This is the base and scale of a small sealed dial that sits outdoors on a fuel tank, 20,000 a year, inside a 40.4 mm rim. Measured from its underside, a clear polycarbonate cover, 40 mm outside and 37.6 mm inside, comes down to 3.5 mm and must be joined to it rain-tight, with a 2 mm wide lug inside the cover setting the angle; a pointer with a blind 1.8 mm bore, 3 mm deep in a 12.4 mm hub, turns on it and is pulled down by a magnet beneath, so the floor should be thin. The pointer reaches 16 mm and moves 1.8 times as far as a float arm that swings 75° either side of level; the scale must show sixteenths of the level, with half full 27° clockwise from the lug.

Ultrasonic welding gives a rain-tight joint without glue, and it wants the same plastic on both sides, so the back is white polycarbonate. It is a moulded cup, 39.6 mm across, with a 1.3 mm floor that keeps the magnets close. A 0.3 mm ridge on its ledge melts into the weld. Inside that, a tongue 1 mm high centres the cover with 0.15 mm of play, and a notch in it takes the lug.

Level goes with the sine of the arm's angle, so the 17 ticks are spaced by that sine and not evenly; the closest pair is 3.6 mm apart at 16.5 mm radius. They are sunk 0.3 mm, longer at the quarters.

A 1.5 mm pin stands 3.3 mm above the floor. The pointer's blind bore rests on its rounded tip, which holds the hub 0.3 mm clear of the floor and keeps friction at a small radius.

The model, in FreeCAD:

```python
"""Dial back. The dial's white cup, with the scale sunk in its floor and the pointer's pin."""

import FreeCAD as App
import Part
from FreeCAD import Vector
from math import asin, degrees, radians, sin, tan

ARC = 150  # swing of the arm from empty to full
DRAFT = 1
FLANGE_T = 5
POST_H = 2
PINION_TEETH = 10
CROWN_TEETH = 18
RATIO = CROWN_TEETH / PINION_TEETH
COVER_D = 40
COVER_WALL = 1.2
BACK_D, BACK_ID, BACK_T, BACK_Z = 39.6, 35.2, 1.3, 3.5
TONGUE_H, TONGUE_PLAY, LUG_W = 1, 0.15, 2  # the tongue centres the cover, and the cover's lug in its notch sets the scale's angle
RIDGE_W, RIDGE_H = 0.6, 0.3  # melts into the weld
PIN_D = 1.5
PIN_TIP = 0.55
POINTER_CLEAR = 0.3
TICKS, TICK_R, TICK_DEPTH, LONG_TICK, SHORT_TICK = 17, 16.5, 0.3, (3.5, 0.9), (2, 0.6)  # sixteenths of the level, long at the quarters
SCALE_MID = 27  # half-full tick, clockwise from the notch, so that the pointer reads the arm's level
POINTER_H = 4
POINTER_T = 1
EAR_Z = FLANGE_T + POST_H
LEDGE = EAR_Z - RIDGE_H - BACK_Z


def edges_at(body, z):
    """The circular edges at a height, arcs too."""
    return [edge for edge in body.Edges
            if isinstance(edge.Curve, Part.Circle) and abs(edge.CenterOfMass.z - z) < 0.01]


def turned(profile):
    """A solid turned about the Z axis from (radius, height) points."""
    points = [Vector(r, 0, z) for r, z in profile]
    face = Part.Face(Part.makePolygon(points + points[:1]))
    return face.revolve(Vector(0, 0, 0), Vector(0, 0, 1), 360)


rim_z = LEDGE + TONGUE_H
tongue_r = COVER_D / 2 - COVER_WALL - TONGUE_PLAY
slope = tan(radians(DRAFT))

back = turned([
    (0, 0),
    (BACK_D / 2 - LEDGE * slope, 0),
    (BACK_D / 2, LEDGE),
    (tongue_r, LEDGE),
    (tongue_r, rim_z),
    (BACK_ID / 2, rim_z),
    (BACK_ID / 2 - (rim_z - BACK_T) * slope, BACK_T),
    (0, BACK_T),
])
back = back.makeFillet(BACK_T / 3, edges_at(back, BACK_T))

notch_w, notch_l = LUG_W + TONGUE_PLAY, BACK_D - BACK_ID
notch = Part.makeBox(notch_w, notch_l, TONGUE_H, Vector(-notch_w / 2, BACK_ID / 2 - notch_l / 2, LEDGE))
back = back.cut(notch)

for k in range(TICKS):
    lift = degrees(asin((2 * k / (TICKS - 1) - 1) * sin(radians(ARC / 2))))  # the level goes with the sine of the arm's angle
    length, width = SHORT_TICK if k % 4 else LONG_TICK
    tick = Part.makeBox(length, width, TICK_DEPTH, Vector(TICK_R - length, -width / 2, BACK_T - TICK_DEPTH))
    tick.rotate(Vector(0, 0, 0), Vector(0, 0, 1), 90 - SCALE_MID - lift * RATIO)
    back = back.cut(tick)

pin_h = POINTER_CLEAR + POINTER_H - POINTER_T
pin = Part.makeCylinder(PIN_D / 2, pin_h, Vector(0, 0, BACK_T))
pin = pin.makeFillet(PIN_TIP, edges_at(pin, BACK_T + pin_h))
back = back.fuse(pin).removeSplitter()
pin_foot = min(edges_at(back, BACK_T), key=lambda edge: edge.Curve.Radius)
back = back.makeFillet(POINTER_CLEAR, [pin_foot])

ridge_r = BACK_D / 2 - RIDGE_W / 2 - TONGUE_PLAY
ridge_top = RIDGE_W / 2 - RIDGE_H / tan(radians(50))
ridge = turned([
    (ridge_r - RIDGE_W / 2, LEDGE),
    (ridge_r + RIDGE_W / 2, LEDGE),
    (ridge_r + ridge_top, LEDGE + RIDGE_H),
    (ridge_r - ridge_top, LEDGE + RIDGE_H),
])

result = back.fuse(ridge).removeSplitter()
Part.show(result)
```
